If the shaft seal of our waste pump ever weeps, the drips must not creep along the shaft into the motor's bearing. Design the part that stops them.

Datum: the end of the motor's bearing boss, on the shaft's axis.

- The shaft is 10 mm in diameter, smooth here, and turns at 2,800 rpm.
- The seal's retainer begins 3.1 mm from the datum.
- Around the shaft is a fixed bore, 22 mm in diameter. A drain opens at its motor end, at the bottom.
- The part goes on from the shaft's free end before anything else, and must stay where it is pushed.
- Liquid: sewage and salt water.

We build 20,000 pumps a year, with one in each.

A disc that turns with the shaft does this without touching anything fixed. Water that creeps along the shaft meets the disc, moves out to its rim and is thrown off: at 9 mm radius and 293 rad/s the acceleration is 773 m/s², about 79 g.

I cut it from 1 mm nitrile sheet on a steel-rule die. Rubber lets it hold itself: the hole is 9.6 mm, so it stretches by 4% on the 10 mm shaft and needs no groove or clip.

The outside is 18 mm, which leaves 2 mm to the bore all round. Being 1 mm thick in a 3.1 mm space, it can sit about 1 mm from the boss and from the retainer. The assembler sets it to a gauge, since nothing on the shaft stops it.

The part in CadQuery (millimetres):

```python
"""Slinger. z = 0 is its face toward the motor, which sits 1 mm from the end of the bearing boss."""

import cadquery as cq

SHAFT_D = 10
SLINGER_D = 18
SLINGER_T = 1

result = (
    cq.Workplane("XY")
    .circle(SLINGER_D / 2)
    .circle(SHAFT_D / 2 - 0.2)
    .extrude(SLINGER_T)
)
```
